Behind this cover lie a servomotor's encoder and plug, which must stay dry when the machine is hosed down (IP56) and within reach for service. It closes a flat, eight-sided housing end, 112 mm across the flats with corners cut from (56, 39) to (39, 56) about the motor's axis, with four M4 threads at (±42, ±42). An O-ring of 97 x 2 mm lies in a groove 1.5 mm deep in that face, and the encoder ends 2 mm below it. Yearly need: 1,200.

Nothing inside reaches the housing's face, so the cover can be a flat plate with no pressing or machining. It is laser cut from 5052-H32 aluminium, tumbled and painted.

The plate has to squeeze the O-ring by 0.5 mm all round while held only at four corners, 84 mm apart. At 3 mm thick it should stay flat enough between them, which the hose test must show.

The outline follows the housing's eight sides but stays 0.5 mm inside the four long ones and 0.7 mm inside the four cut corners, so a small misalignment never leaves an edge standing out. The corners are rounded to 3 mm.

The four 4.5 mm holes lie 59 mm from the centre, outside the O-ring. Water that creeps past a screw therefore stays outside the seal, and the screws need no sealing washers.

The part in OpenSCAD (millimetres):

```openscad
// Rear cover.

$fn = 96;

SQUARE = 112;
NOTCH = 19;
REAR_COVER_T = 3;
REAR_SCREW_AT = 42;
COLLAR_FLAT = SQUARE / 2 - NOTCH + 2;
eps = 0.01;

// A polygon with rounded corners if a radius is given.
module flat(points, radius = 0) {
    offset(r = radius) offset(delta = -radius) polygon(points);
}

function octagon(half, side) = [
    [half, -side], [half, side], [side, half], [-side, half],
    [-half, side], [-half, -side], [-side, -half], [side, -half]
];

REAR_SCREWS = [for (a = [-1, 1], b = [-1, 1]) [a * REAR_SCREW_AT, b * REAR_SCREW_AT]];
REAR_COVER_OUTLINE = octagon(SQUARE / 2 - 0.5, COLLAR_FLAT - 0.5);

difference() {
    linear_extrude(REAR_COVER_T) flat(REAR_COVER_OUTLINE, radius = 3);
    for (p = REAR_SCREWS)
        translate([p.x, p.y, -eps]) cylinder(r = 2.25, h = REAR_COVER_T + 2 * eps);
}
```
